- Protects and stiffens the neck of a robot's welding torch.
- Inside it lies a soft copper tube in an insulating sleeve, 15 mm over the sleeve. The copper is live.
- Course, with x along the torch from the wrist's centre: straight to x = 511, a 42 degree bend of 70 mm radius, then 40 mm straight to the copper's end.
- Live brass ends at x = 294. An insulating collar covers the joint there up to x = 325 and will be bored to suit.
- At the other end a ceramic bush reaches 8 mm back over the neck; it also follows your outside diameter, up to 20 mm.
- The collision mount behind the torch yields at 15 N m. The neck must not take a set before that.
- Spatter, radiant heat, daily wiping. 400 a year.

The copper can't be relied on to keep its shape in a knock, so this tube has to. Stainless 304 bends well, doesn't rust and stands the heat near the arc.

I choose 18 by 1.5 mm tube, which fits over the 15 mm sleeve. Its modulus is 296 mm³. If the full 15 N m reached it, the stress would be 51 MPa, about a quarter of the steel's yield.

The bend follows the copper's, 42 degrees at 70 mm, nearly four diameters. No sleeve could be pushed round it afterwards. So the jacket goes on while everything is straight, and the three layers are bent as one; the filling also supports the wall.

Both ends stop 3 mm short of bare live metal. At the rear the tube starts at x = 297, and 28 mm of it lie in the collar. At the front it ends 37 mm after the bend, still 5 mm inside the ceramic bush.

CAD program (CadQuery, mm):

```python
"""Neck jacket."""

import math
import cadquery as cq

NECK_START = 280
NECK_CORNER = 538
NECK_BEND = 42
NECK_R = 70
NECK_TAIL = 40
JACKET_D, JACKET_WALL, JACKET_SETBACK = 18, 1.5, 3
NECK_STRAIGHT = NECK_CORNER - NECK_R * math.tan(math.radians(NECK_BEND / 2)) - NECK_START
COUPLING_END = 294
JACKET_START, JACKET_TAIL = COUPLING_END + JACKET_SETBACK, NECK_TAIL - JACKET_SETBACK
start = JACKET_START
d = JACKET_D
bore = JACKET_D - 2 * JACKET_WALL
tail = JACKET_TAIL

bend = math.radians(NECK_BEND)
path = (
    cq.Workplane("XZ")
    .moveTo(start, 0)
    .lineTo(NECK_START + NECK_STRAIGHT, 0)
    .tangentArcPoint((NECK_R * math.sin(bend), NECK_R * (1 - math.cos(bend))), relative=True)
    .line(tail * math.cos(bend), tail * math.sin(bend))
)

tube = cq.Workplane("YZ", origin=(start, 0, 0)).circle(d / 2).circle(bore / 2).sweep(path)

result = tube
```
